Grippers are changed on the end of a robot wrist. This piece joins the last reducer to the tool.

Tool side: ISO 9409-1-31.5-4-M5, with a 40 mm spigot, four M5 on a 31.5 mm circle, a 5 mm pin and a 20 mm bore. The tool reaches 3 mm back over the spigot and may be 50 mm square there. The spigot's front face is the datum.

Reducer side: the output face is 12 mm behind the datum, 51 mm across, with a 20 mm centring boss 3 mm high and six M3 threads on a 46 mm circle.

Loads: 23 N m about the axis and up to 44 N m of bending, both at peak. Tools are changed often, so the threads must last. 60 a year.

Threads that are used often and only M5 in size want steel, so this is C45, blackened. Spigot, face and bore are turned in one chucking, which makes the tool run true to the reducer's boss; the holes follow on the mill.

The spigot is 39.96 mm for the tool's 40 mm seat. Behind it a disc, 54 mm across and 5 mm thick, takes six M3 screws. Their heads sit 7 mm behind the datum and are 3 mm high, so they end 1 mm short of the tool. On the 46 mm circle a 5.5 mm head also just clears the spigot, by 0.27 mm.

At peak, bending pulls the worst M3 screw with about 4 × 44 / (6 × 0.046) = 640 N, and torque puts 23 / (6 × 0.023) = 170 N across each.

The M5 threads go through all 12 mm. The pin's hole is 0.02 mm under size and 6 mm deep, so the pin is pressed in and stays.

The part in build123d (millimetres):

```python
"""Tool flange."""

from functools import cache
from build123d import *

CLEAR = {3: 3.4, 4: 4.5, 5: 5.5, 6: 6.6, 8: 9, 10: 11}  # clearance holes
LEAD = 0.5  # lead-in chamfers
SLIP, TIGHT = 0.04, 0.02  # off a pilot's diameter, and off the hole of a pressed pin
J6_OUT_RING = 46
FLANGE_THICK, FLANGE_DISC = 12, 5
FLANGE_SPIGOT, FLANGE_BORE, FLANGE_RING = 40, 20, 31.5  # ISO 9409-1-31.5-4-M5
DOWN = (Align.CENTER, Align.CENTER, Align.MAX)
ADD, CUT = Mode.ADD, Mode.SUBTRACT


def ring(place, diameter, count, start=None):
    start = 180 / count if start is None else start
    return [place * Rot(0, 0, start + k * 360 / count) * Pos(diameter / 2, 0) for k in range(count)]


def polygon(points):
    return Face(Wire.make_polygon(points))


def turned(profile, spots=(Pos(),), mode=ADD):
    """A profile of (radius, z), revolved about each spot's z."""
    shape = Solid.revolve(Plane.XZ * polygon(profile), 360, Axis.Z)
    add([spot * shape for spot in spots], mode=mode)


def drill(spots, diameter, depth):
    with Locations(*spots):
        Cylinder(diameter / 2, depth, align=DOWN, mode=CUT)


FLANGE_PROFILE = [(FLANGE_BORE / 2, -FLANGE_THICK), (27 - LEAD, -FLANGE_THICK), (27, LEAD - FLANGE_THICK), (27, FLANGE_DISC - FLANGE_THICK),
                  (FLANGE_SPIGOT / 2 - SLIP / 2, FLANGE_DISC - FLANGE_THICK),
                  (FLANGE_SPIGOT / 2 - SLIP / 2, -LEAD), (FLANGE_SPIGOT / 2 - LEAD, 0), (FLANGE_BORE / 2 + LEAD, 0), (FLANGE_BORE / 2, -LEAD)]
FLANGE_PIN = ring(Pos(), FLANGE_RING, 1, 45)


@cache
def make_tool_flange():
    with BuildPart() as p:
        turned(FLANGE_PROFILE)
        drill(ring(Pos(0, 0, FLANGE_DISC - FLANGE_THICK), J6_OUT_RING, 6), CLEAR[3], FLANGE_DISC)
        drill(ring(Pos(), FLANGE_RING, 4, 0), 5, FLANGE_THICK)
        drill(FLANGE_PIN, 5 - TIGHT, 6)
    return p.part


result = make_tool_flange()
```
